- Where it goes: in the lower corner of a steel table body, between two walls at right angles. It receives a leg from below.
- Datum: the walls' inner faces and their lower edges. The pad's seat is flat, flush with those edges and in one plane with the table's other leg seats.
- The walls are joined by a 6 mm fillet weld in their angle.
- Four M16 x 30 socket screws drop in from above, 25 and 125 from each wall. Each goes in, and is tightened, through a 28 mm bore in the table's top, straight over it. Heads are 24 across and 16 high. The leg's flange below takes 17 of their length.
- Clamping bolts pass overhead, down to 34 above the seat.
- The leg's axis is 45 from both walls. It pushes up with 19.6 kN and can tip with 1.3 kNm.
- 600 a year.

With 17 of their 30 mm in the leg, the screws need 13 under their heads. Bending asks for more, so the pad is 25 thick, with counterbores 12 deep. The heads end at 29, clear of the bolts at 34.

The pad is 150 square, so the outer screws have 25 beyond their centres. At the near row of screws, with one wall taking everything, the bending is 19.6 kN x 20 mm + 1.3 kNm. Over a net width of 98 that makes about 166 MPa, well inside S355. A pad 13 thick throughout would pass 500.

It is plasma cut, bevelled, welded in and then faced and drilled with the body. Bevels 10 deep along both walls keep the weld below the milled seat. A 12 mm clip at the corner clears the walls' own fillet. The holes are 17.5 and the counterbores 26.

The model, in CadQuery:

```python
"""Leg pad."""

import cadquery as cq

PLATE = 25  # top and walls, the grip of a clamping bolt
GRID = 100
HEAD_T = 17
PAD, PAD_T = 2 * (GRID - PLATE), 25  # in the angle of two walls, under four top bores
PAD_BEVEL = 10  # weld groove along each wall, under the finished seat
WELD_CLIP = 12  # a corner pad clears the fillet weld between the walls
PAD_HOLES = [(x * GRID / 2, y * GRID / 2) for x in (-1, 1) for y in (-1, 1)]
SCREW_L = 30
SCREW_HOLE = 17.5
COUNTERBORE = 26
SCREW_GRIP = SCREW_L - HEAD_T  # pad left under a head, which is sunk clear of the bolts in the side bores


def pad(length, walls):
    """A pad about the middle of its screws, seat down; it meets a wall at the low end of each axis in `walls`."""
    return (
        cq.Workplane("XY")
        .box(length, PAD, PAD_T, centered=(True, True, False))
        .faces("<Z")
        .edges(" or ".join(f"<{axis}" for axis in walls))
        .chamfer(PAD_BEVEL)
        .faces(">Z")
        .workplane(origin=(0, 0, PAD_T))
        .pushPoints(PAD_HOLES)
        .cboreHole(SCREW_HOLE, COUNTERBORE, PAD_T - SCREW_GRIP)
    )


blank = pad(PAD, "XY")
clip = cq.Workplane("XY").moveTo(-PAD / 2, -PAD / 2).polygon(4, 2 * WELD_CLIP).extrude(PAD_T)
corner = blank.cut(clip)

result = corner
```
